The foot plate of a gym's rowing station, 400 mm wide, folds up on a hinge, and this is the hinge pin. A fixed knuckle reaches 45 mm to each side of the middle; the plate's own knuckles run from 46 to 200 mm on each side. All are steel tubes of 30 mm outside diameter, bored to suit the pin; the plate's own are locked to it by M5 set screws, 175 mm from the middle on both sides. Folded up for rowing, the plate leans on a fixed stop that reaches 42 mm to each side of the middle, 38 mm up the plate from the pin's axis. The rower's feet push with up to 930 N, 105 mm up the plate, at worst all on one foot, 135 mm from the middle. Dry rooms. One per machine, 2,000 a year.

One foot on the plate is the case that counts. The plate is then a lever over its stop, and the pin must hold its root with 930 N x (105 - 38) / 38 = 1,640 N. The stop takes both, 2,570 N, at its end on the foot's side, 42 mm from the middle. That leaves the two set screws almost equal shares of the pin's load; the one away from the foot has more, 1,640 N / 2 + (930 N x 135 mm - 2,570 N x 42 mm) / 350 mm = 870 N. The pin bends most where it leaves the fixed knuckle, 130 mm from that screw, by no more than 870 N x 130 mm = 113 N·m. At 19 mm diameter that is 168 MPa, which C45 carries, as it yields only above 300 MPa. A thicker pin would eat into the 30 mm knuckles, whose walls must hold the set screws' threads.

Bright bar is round and smooth enough to turn in the fixed knuckle as bought. So the pin is only cut to 400 mm, flush with the plate's edges, faced and given 1 mm chamfers that help it through three knuckles in a row. Zinc plating keeps rust out of the hinge.

CAD program (OpenSCAD, mm):

```openscad
// Foot shaft.

$fn = 192;

ROD = 19;
FOOT_WIDTH = 400;

d = ROD;
length = FOOT_WIDTH;
chamfer = 1;

module chamfered_rod(d, length, chamfer) {
    r = d / 2;
    rotate_extrude()
        polygon([
            [0, -length / 2],
            [r - chamfer, -length / 2],
            [r, -length / 2 + chamfer],
            [r, length / 2 - chamfer],
            [r - chamfer, length / 2],
            [0, length / 2]
        ]);
}

chamfered_rod(d, length, chamfer);
```
